A 60 mm conduit passes a robot's wrist between a short post and a free-turning roller. This part holds the roller out from the top of the post.

- Post: end face 25 mm wide and 20 deep, square to its length; it can be tapped. Distances are from the post's back face, outward.
- Roller: 74 mm across and 172 long, axis parallel to the post and 140 mm out. It hangs down beside the post on a 20 mm pin, whose flat end can be tapped.
- The conduit needs at least 75 mm between post and roller.
- The conduit may push with 100 N anywhere along the roller, outward or sideways.
- The wrist swings it about, so it should be light.
- Needed: 1,000 a year.

The job is a short arm with a fixing at each end. Flat bar of 25 × 20 mm matches the post's width, so it is sawn to 156 mm, drilled and left bare; no face needs milling. 6061-T6 keeps it light.

Two 6.6 mm holes lie 10 mm from one end, over the middle of the post, and 12 mm apart across the bar. One M6 screw would let the bar swing round; two hold its angle. An 11 mm hole at 140 takes an M10 screw into the roller's pin. The gap to the roller is then 140 − 37 − 20 = 83 mm.

A push at the roller's lower end has the longest lever: 100 N × 182 mm = 18 N m. The bar is weakest across the two 6.6 mm holes, where it still has 11.8 × 20² / 6 = 787 mm³, so it sees about 23 MPa, a tenth of what 6061-T6 yields at.

The part in CadQuery (millimetres):

```python
"""Guide crossbar."""

import cadquery as cq

CLEARANCE = {3: 3.4, 4: 4.5, 5: 5.5, 6: 6.6, 8: 9, 10: 11, 12: 13.5, 16: 17.5, 20: 22}

GUIDE_BAR, CROSSBAR, ROLLER_OUT = (25, 20), 156, 140

result = (
    cq.Workplane("XY")
    .box(CROSSBAR, GUIDE_BAR[0], GUIDE_BAR[1], centered=(False, True, False))
    .faces(">Z")
    .workplane(origin=(0, 0, 0))
    .pushPoints([(GUIDE_BAR[1] / 2, -6), (GUIDE_BAR[1] / 2, 6)])
    .hole(CLEARANCE[6])
    .faces(">Z")
    .workplane(origin=(0, 0, 0))
    .pushPoints([(ROLLER_OUT, 0)])
    .hole(CLEARANCE[10])
)
```
